In a transformer tower, a 44 kg ring is clamped against a thin steel plate by one central M12 bolt. This part backs up the plate and takes the bolt's head. Measure from the bolt's axis, in mm.

- Plate: mild steel, 2 thick, 300 wide, 428 long between its supported ends. Four ribs run lengthwise at ±60 and ±100 across. They stand 8 out of the plate's back, with flat tops 12 wide.
- Room: 12 from the plate's back to the case wall, over everything, including the bolt's head of 7.5.
- Load: clamping at 2.5 kN; a 10 g shock away from the plate pulls the bolt with 4.3 kN.
- The bolt's head is welded on, and the part stays joined to the plate for life.
- The case is coated after welding.
- Yearly need: 2000.

At 10 g the plate bends like a beam: 4.3 kN × 428 / 4 = 460 N m at the bolt. There are only 12 mm of depth to resist it, so the steel must lie as far from the plate as the room allows.

I use a hat channel, 408 mm long and 150 mm wide. Its 48 mm crown lies on the plate and its brims lie on the inner ribs, 8 mm further out. Spot welded there, it closes a box on each side of the crown. It is 10.5 mm deep in all, which leaves 1.5 mm to the wall; the bolt's head sits on the crown between the brims, and leaves 2 mm.

With the whole plate, the joined section has a modulus of about 2400 mm³, so the brims see roughly 190 MPa, to be tested. Soft sheet can yield below that, so the bar is S355, 2.5 mm, punched and bent with 4 mm inside radii. A 13 mm hole passes the bolt.

The part in FreeCAD (millimetres):

```python
"""Cross bar. Its crown lies on z = 0 and takes the bolt's pull; its brims lie on the load plate's inner ribs."""

import math
import FreeCAD as App
import Part
from FreeCAD import Vector

DRAFT = 1
PLATE_RIB = (388, 12, 8)  # flat top and depth of the ribs, which run from flange to flange
CROSS_BAR = (150, 408, 2.5)  # width, length and sheet of a hat channel under the plate; welded to it and to its inner ribs, it closes two boxes
CROSS_BAR_CROWN = 48
CROSS_BAR_SLOPE = 45
CROSS_BAR_R = 4
BOLT_HOLE = 13


def lean(length, angle=DRAFT):
    """How far a drafted face moves over that length."""
    return length * math.tan(math.radians(angle))


def folded(corners, t, r, length):
    """Bent sheet, centred along y: its section lies to the left of the corners, with inside radius r."""
    points = [Vector(x, 0, z) for x, z in corners]
    ways = [(b - a).normalize() for a, b in zip(points, points[1:])]
    lefts = [Vector(-w.z, 0, w.x) * t for w in ways]
    others = [p + (a + b) * (1 / (1 + a.dot(b) / t**2)) for p, a, b in zip(points, [Vector(), *lefts], [*lefts, Vector()])]
    section = Part.Face(Part.makePolygon(points + others[::-1] + points[:1]))
    sheet = section.translated(Vector(0, -length / 2, 0)).extrude(Vector(0, length, 0))
    outers, inners = [], []
    for point, other, a, b in zip(points[1:], others[1:], ways, ways[1:]):
        outer, inner = (point, other) if a.cross(b).y < 0 else (other, point)
        outers.append(outer)
        inners.append(inner)
    for bends, radius in ((outers, r + t), (inners, r)):
        # the edges along y have their centres at the section's corners
        edges = [e for e in sheet.Edges if any(e.CenterOfMass.distanceToPoint(p) < 1e-4 for p in bends)]
        sheet = sheet.makeFillet(radius, edges)
    return sheet


(width, length, t), depth = CROSS_BAR, PLATE_RIB[2]
half = [(CROSS_BAR_CROWN / 2, 0), (CROSS_BAR_CROWN / 2 + lean(depth, 90 - CROSS_BAR_SLOPE), depth), (width / 2, depth)]
bar = folded([(-x, z) for x, z in half[::-1]] + half, t, CROSS_BAR_R, length)
bar = bar.cut(Part.makeCylinder(BOLT_HOLE / 2, 3 * t, Vector(0, 0, -t)))

result = bar
Part.show(result)
```
